Under each arm of a toy drone a small light shows which way it is flying. This part is the window, and it also carries the light's circuit board.

- It goes into a frame in the arm's floor, from inside, pushed straight down. The opening is 15 x 7 mm with round ends and vertical walls, 0.7 mm thick, in a plastic that gives a little.
- The frame's upper and lower faces tilt 16 degrees lengthwise. Measured square to that tilt from a datum point on the opening's axis, they lie 1.6 mm above and 0.6 mm below.
- The board is 11 x 6.6 x 0.8 mm, glued on from above with its LED facing down.
- It must not fall in or out when the drone lands hard, and no screws or glue may be needed at the frame.
- 400,000 a year, used outdoors.

Clear and tough together mean polycarbonate, moulded as a cup with a 1 mm floor and walls of about 1.1 mm. It stands out 1.6 mm below the frame, and its lower edge is rounded by 1.3 mm so that grass slides off, except for 3 mm on each long side, where a bead runs down to the floor and has only a 0.15 mm bevel.

Two tabs, 17.2 mm over their ends and 1 mm thick, land on the frame's upper face and stop the lens from falling out. They follow the 16 degree tilt, as do the rim and the floor, so the board lies flat on the rim with its LED inside the cup.

Against being pushed in, a bead on each long side stands 0.3 mm beyond the opening. The cup is too stiff to give, so the frame has to spread, and the beads lead in on 15 degree ramps to keep the push low. I estimate about 32 N, to be tested. The beads' upper edges lie 0.3 mm below the frame, because it dips as it spreads and needs that room to snap back.

The tabs' undersides are shaped by the lower half of the mould, which draws downward along the end walls. The cup's outside leans outward by 0.6 degrees toward the floor, and under the tabs that would make this half drag over up to 0.03 mm. So under each tab the wall leans 0.6 degrees the other way, parallel to the inside and 1 mm thick, which takes up to 0.15 mm off its foot. This strip is a little wider than the tab, and its edges spread downward by nearly 3 degrees each, because the halves of the mould shut on each other there.

The model, in FreeCAD:

```python
"""Light lens. A clear cup that hangs by two tabs in its frame; a bead on each side snaps under the frame."""

import math
import FreeCAD as App
import Part
from FreeCAD import Vector

DRAFT = 0.6
SHUT_OFF = 3  # the lean of an edge beside which the halves of a mould shut on each other
LIGHT_TILT = 16
LENS_L, LENS_W, LENS_DROP, LENS_WALL = 15, 7, 2.2, 1
FRAME_BELOW, FRAME_ABOVE = 0.6, 1.6
BEAD_L, BEAD_BITE, BEAD_LEAD, BEAD_LAND, BEAD_NOSE = 3, 0.3, 15, 0.1, 0.15  # the lens's beads spread their frame on a shallow ramp
BEAD_Z = -FRAME_BELOW - 0.3  # the frame dips as it spreads, and needs this room to spring in over the beads
LENS_TOP = FRAME_ABOVE + LENS_WALL
LIGHT_SEAT = App.Placement(Vector(0, 0, 0), App.Rotation(Vector(0, 1, 0), -LIGHT_TILT))


def slope(degrees):
    return math.tan(math.radians(degrees))


def oblong(length, width, z):
    x, r = (length - width) / 2, width / 2
    return Part.Wire([
        Part.LineSegment(Vector(-x, -r, z), Vector(x, -r, z)).toShape(),
        Part.Arc(Vector(x, -r, z), Vector(x + r, 0, z), Vector(x, r, z)).toShape(),
        Part.LineSegment(Vector(x, r, z), Vector(-x, r, z)).toShape(),
        Part.Arc(Vector(-x, r, z), Vector(-x - r, 0, z), Vector(-x, -r, z)).toShape(),
    ])


def prism(length, width, start, end):
    """An oblong that has its full size at start, and narrows toward end by its draft."""
    inset = abs(end - start) * slope(DRAFT)
    return Part.makeLoft([oblong(length, width, start), oblong(length - 2 * inset, width - 2 * inset, end)], True, True)


def block(length, width, start, end):
    """A box that has its full size at start, and narrows toward end by its draft."""
    x, y = length / 2, width / 2
    (low, a), (high, b) = sorted([(start, 0), (end, abs(end - start) * slope(DRAFT))])
    wedge = Part.makeWedge(a - x, low, a - y, b - y, b - x, x - a, high, y - a, y - b, x - b)
    return wedge.rotated(Vector(0, 0, 0), Vector(1, 0, 0), 90)


def bar(side, reach):
    """A bar along an arm light's seat, from the (y, z) points of one side of its symmetric section."""
    points = [Vector(-reach, y, z) for y, z in side + [(-y, z) for y, z in side[::-1]]]
    section = Part.Face(Part.makePolygon(points + points[:1]))
    return section.extrude(Vector(2 * reach, 0, 0)).transformed(LIGHT_SEAT.toMatrix())


def light_slab(low, high):
    """All that lies between two planes parallel to an arm light's seat."""
    return Part.makeBox(100, 100, high - low, Vector(-50, -50, low)).transformed(LIGHT_SEAT.toMatrix())


def bottom_edges(shape):
    planes = [f for f in shape.Faces if isinstance(f.Surface, Part.Plane)]
    return min(planes, key=lambda f: f.CenterOfMass.z).Edges


length, width = LENS_L - 0.25, LENS_W - 0.25
crest, land, nose = LENS_W / 2 + BEAD_BITE, BEAD_Z - BEAD_LAND, BEAD_NOSE - LENS_DROP
toe = crest - (land - nose) * slope(BEAD_LEAD)

room = prism(length - 2 * LENS_WALL, width - 2 * LENS_WALL, 6, -6)
room = room.common(light_slab(LENS_WALL - LENS_DROP, LENS_TOP + 0.5))
room = room.makeFillet(0.5, bottom_edges(room))

tabs = block(LENS_L + 2.2, 3, -2, 6).common(light_slab(FRAME_ABOVE, LENS_TOP))

bead = [(crest, BEAD_Z), (crest, land), (toe, nose), (toe - BEAD_NOSE, -LENS_DROP)]
beads = bar(bead, BEAD_L).common(block(BEAD_L, 2 * LENS_W, 0, -2 * LENS_DROP))

# tongues of the mould's lower half, which reach up to the tabs: the end walls there lean its way, parallel to the room
tongue = [(1.6, FRAME_ABOVE), (1.6 + (FRAME_ABOVE + LENS_DROP) * slope(SHUT_OFF), -LENS_DROP)]
tongues = bar(tongue, LENS_L).cut(prism(length, width, 6, -6))

lens = prism(LENS_L - 0.08, LENS_W - 0.08, -5, 6).common(light_slab(-LENS_DROP, LENS_TOP))
lens = lens.makeFillet(1.3, bottom_edges(lens))
lens = lens.cut(tongues)
lens = lens.fuse([tabs, beads]).removeSplitter()
lens = lens.cut(room).removeSplitter()

result = lens
Part.show(result)
```
